Two rollers of each middle track on a rescue robot can be shifted to tighten the belt, and this part is the axle on which such a roller turns. It stands between two aluminium plates, 36 mm apart face to face. Both have a slot 4.3 mm wide that allows 8.7 mm of travel. Behind the inner plate, a groove keeps an M4 square nut from turning. The axle must be locked anywhere along the slots, working from the outer side only. The acetal roller is bored to suit the axle, runs in grease and presses with up to 300 N. Make 48 a year, for use in grit.

Locking from one side suggests a tube: one long M4 screw passes through it into the captive nut and clamps the tube between the plates. It is 36 mm long with a 4.3 mm bore.

The end faces settle the diameter, because they bridge a slot. At 2 N m the screw pulls with about 2,500 N. With 7.98 mm outside and 0.3 mm chamfers, 13 mm2 of each end bears on the plate, at about 190 MPa. A 6 mm tube would leave some 2.4 mm2 and crush the aluminium. At a friction of 0.15, the two ends hold 750 N against the roller's 300 N.

I turn it from 6061-T6 and anodise it black, so that the roller runs on a hard skin. A grease pocket 10 mm long and 0.3 mm deep lies round the middle, under the roller.

CAD program (CadQuery, mm):

```python
"""Wide sleeve."""

import cadquery as cq

BELT = 32  # width of a track
LEAD_IN = 0.3
BELT_SIDE = 2  # between a track and each plate
AXLE_PLAY = 0.02
AXLE_HOLE = 4.3
SLEEVE_D = 8  # a tension roller's axle: 13 mm2 of each end bear on the plates
GREASE_L, GREASE_DEPTH, GREASE_RAMP = 10, 0.3, 1  # a pocket round the middle of each axle and sleeve


def turned(profile):
    """Revolves (radius, height) points about the plane's upright axis."""
    return cq.Workplane("XZ").polyline(profile).close().revolve(360, (0, 0), (0, 1))


def gap(belt):
    """Between the inner and the outer plate."""
    return belt + 2 * BELT_SIDE


def both_ends(belt, half):
    """An outline that is alike at both ends, from its lower half."""
    return half + [(r, gap(belt) - z) for r, z in half[::-1]]


def pin_outline(d, low, high, pocket=()):
    return [(d / 2 - LEAD_IN, low), (d / 2, low + LEAD_IN), *pocket, (d / 2, high - LEAD_IN), (d / 2 - LEAD_IN, high)]


def grease_pocket(belt, d):
    """Holds the PTFE grease that a roller or idler runs in. The wheel covers it and bears on the lands, under its rims"""
    r, low = (d - AXLE_PLAY) / 2, (gap(belt) - GREASE_L) / 2
    return both_ends(belt, [(r, low), (r - GREASE_DEPTH, low + GREASE_RAMP)])


def make_sleeve(belt):
    """A tension roller's axle. One screw from outside clamps it between both plates"""
    outline = pin_outline(SLEEVE_D - AXLE_PLAY, 0, gap(belt), grease_pocket(belt, SLEEVE_D))
    return turned([(AXLE_HOLE / 2, 0), *outline, (AXLE_HOLE / 2, gap(belt))])


result = make_sleeve(BELT)
```
